Eight of these hold the two end caps of an air cylinder to its barrel, so 80,000 are needed a year. The mounting standard puts an M6 thread for feet at the very same spots, so each screw must also offer that thread.

Depths are from the cap's outer face:
- The cap has a 9.3 mm counterbore, 22 mm deep, then a 6.4 mm hole through a 4 mm floor of cast aluminium that bears about 290 MPa.
- The barrel begins at 26 mm and is tapped M6 x 1, 15 mm deep, in aluminium.
- The foot's M6 screw reaches 13 mm down. Nothing may stand above the cap's face.
- Tightening is 5 N m, from outside. Proof pressure pulls with about 260 N a screw, a hard landing of the piston with up to 900 N, and every stroke shakes the joint.
- Indoor use, with carton dust.

The foot's thread has to sit inside the head, so the head becomes a 9 mm post, 21.5 mm long, that ends 0.5 mm below the cap's face. Cold heading in 23MnB4 forms post, shank and socket with little waste, which matters at 80,000 a year. The shank's thread is rolled and the head is then drilled and tapped.

A 6 mm hexagon socket, 3.5 mm deep, lies ahead of the M6 thread and shares its hole. The foot screw still engages about 9 mm. The thread runs to 16 mm below the head's top, and the drill point ends 2.5 mm above the head's seat.

The shank is 17 mm long: 4 mm of floor and 13 mm in the barrel. At 5 N m it pulls 5 / (0.2 x 0.006) = 4.2 kN. The head's 26 mm² seat then presses with 160 MPa, which the floor bears. Hardening to class 8.8 and zinc plating finish it.

CAD program (OpenSCAD, mm):

```openscad
// Cap screw; z = 0 under the head, 22 mm below the cap's outer face, and z runs outward.

$fn = 96;
eps = 0.01;

EDGE = 0.5;
BREAK = 0.3;
SEAT_BREAK = 0.2;  // on edges that border a clamped face
KEY_PLAY = 0.08;
SCREW_THREAD = 6;
SCREW_CORE = 5;
COUNTERBORE_L = 22;
DRILL_POINT = 118;
HEAD_D = 9;
HEAD_L = COUNTERBORE_L - EDGE;
SCREW_L = 17;
SCREW_KEY = 6;
SOCKET_L = 3.5;
MOUNT_THREAD_L = 16;
MOUNT_HOLE_L = 17.5;

// Length of the cone that a twist drill leaves.
function point_length(d, angle = DRILL_POINT) = d / 2 / tan(angle / 2);

// Solid of revolution about z, from a half section through [diameter, z] points.
module revolved(points) {
    rotate_extrude()
        polygon([for (p = points) [p[0] / 2, p[1]]]);
}

// Stepped hole through [diameter, depth] points, ending in the drill's point.
module drilled(steps) {
    last = steps[len(steps) - 1];
    revolved(concat(
        [[0, -steps[0][1]]],
        [for (s = steps) [s[0], -s[1]]],
        [[0, -last[1] - point_length(last[0])]]
    ));
}

difference() {
    revolved([
        [0, -SCREW_L],
        [SCREW_CORE, -SCREW_L],
        [SCREW_THREAD, EDGE - SCREW_L],
        [SCREW_THREAD, 0],
        [HEAD_D - 2 * SEAT_BREAK, 0],
        [HEAD_D, SEAT_BREAK],
        [HEAD_D, HEAD_L - BREAK],
        [HEAD_D - 2 * BREAK, HEAD_L],
        [0, HEAD_L]
    ]);

    translate([0, 0, HEAD_L - SOCKET_L])
        linear_extrude(SOCKET_L + eps)
            circle(r = (SCREW_KEY + KEY_PLAY) / 2 / cos(30), $fn = 6);

    translate([0, 0, HEAD_L])
        drilled([
            [SCREW_THREAD, -eps],
            [SCREW_THREAD, MOUNT_THREAD_L],
            [SCREW_CORE, MOUNT_THREAD_L],
            [SCREW_CORE, MOUNT_HOLE_L]
        ]);
}
```
